Two wrist joints of a robot each need a hub that ties a flexible gear to the inner ring of a crossed roller bearing and to the part that it drives. Distances are from the gear's output face. The gear has a 29 mm boss and eight M3 threads on a 22 mm circle, with its cup ending 2 mm behind. The bearing ring, 40 mm bore, lies from -0.5 to 4.5 mm and may be up to 0.12 mm narrow. The driven part ends at 2 mm, has a 36 mm spigot up to 4.5 mm, then a shoulder on the ring, and a 14 mm nose that enters the gear. At least seven screws, 2.5 kN each, clamp gear, hub and driven part together. Behind the ring 45 mm is free across. Peak torque is 12 N m, in grease; 3,000 a year.

The screws have to clamp two things at once: the gear to the driven part, and the bearing ring between hub and shoulder. Only one stack can set the distance, so a 2 mm web between gear and driven part does, and a shim takes up the ring's width.

The web carries the torque by friction: 17.5 kN × 0.12 × 11 mm = 23 N m against 12. It has eight 3.4 mm holes and a 14.5 mm hole for the nose.

Outside, a 39.99 mm seat takes the ring. It stops 0.3 mm short of the shoulder, so the shoulder bears on the ring. Behind the ring a 43 mm flange, 0.9 mm thick, stands back 0.08 mm. A 0.1 mm shim then nips a full-width ring by 0.02 mm, and a narrower ring gets a thicker shim.

C45 keeps the thin flange stiff. The hub is turned and drilled, and the bearing seat is ground. Without relief at the seat's root the wheel would leave a radius there, and the shim, with 0.055 mm of room round the seat, would ride on it. So the seat has a groove 0.2 mm deep and 1 mm wide next to the flange: the wheel runs out in it, and the shim has 0.255 mm of room and lies flat. The ring keeps 3.5 mm of seat.

The part in FreeCAD (millimetres):

```python
"""Output hub. The gear's output face is at z = 11, and z runs toward the driven part."""

import math
import FreeCAD as App
import Part
from FreeCAD import Vector


def polar(radius, angle, about=(0, 0)):
    return about[0] + radius * math.cos(math.radians(angle)), about[1] + radius * math.sin(math.radians(angle))


def bolt_circle(diameter, count, first=0, about=(0, 0)):
    return [polar(diameter / 2, first + 360 * k / count, about) for k in range(count)]


CLEAR = {3: 3.4, 4: 4.5, 5: 5.5, 6: 6.6, 8: 9}
GEAR_SET_L = 11
GEAR_SET_PILOT = 14
GEAR_SET_OUTPUT = bolt_circle(22, 8, 22.5)
ROLLER_Z = 10.5
SEAL_Z = 15.5
HUB_WEB = 13
HUB_PILOT = 36
NIP, SLIP, ROLLER_SHIM = 0.02, 0.01, (40.1, 43, 0.1)  # the nip; the play of the rings on their seats; the shim for a ring of full width
SEAT_RELIEF = (0.2, 1)  # depth and width of the groove at the seat's root, in which the grinding wheel runs out, so that the shim lies flat

start = ROLLER_Z - 1
foot = ROLLER_Z - ROLLER_SHIM[2] + NIP
end = SEAL_Z - 0.3
chamfer = 0.3
depth, width = SEAT_RELIEF

flange = ROLLER_SHIM[1] / 2
seat = (40 - SLIP) / 2
recess = 29.5 / 2
bore = (GEAR_SET_PILOT + 0.5) / 2
pilot = HUB_PILOT / 2

# The (radius, z) corners of the outside and the bore, with a lead-in on each edge that stands out.
outside = [
    (flange - chamfer, start),
    (flange, start + chamfer),
    (flange, foot - chamfer),
    (flange - chamfer, foot),
    (seat - depth, foot),
    (seat - depth, foot + width),
    (seat, foot + width),
    (seat, end - chamfer),
    (seat - chamfer, end),
]
inside = [
    (recess + chamfer, start),
    (recess, start + chamfer),
    (recess, GEAR_SET_L),
    (bore + chamfer, GEAR_SET_L),
    (bore, GEAR_SET_L + chamfer),
    (bore, HUB_WEB - chamfer),
    (bore + chamfer, HUB_WEB),
    (pilot, HUB_WEB),
    (pilot, end - chamfer),
    (pilot + chamfer, end),
]
points = [Vector(r, 0, z) for r, z in outside + inside[::-1]]
profile = Part.Face(Part.makePolygon(points + points[:1]))
piece = profile.revolve(Vector(0, 0, 0), Vector(0, 0, 1), 360)

screws = [
    Part.makeCylinder(CLEAR[3] / 2, HUB_WEB - GEAR_SET_L + 1, Vector(x, y, GEAR_SET_L - 0.5))
    for x, y in GEAR_SET_OUTPUT
]

result = piece.cut(screws)
Part.show(result)
```
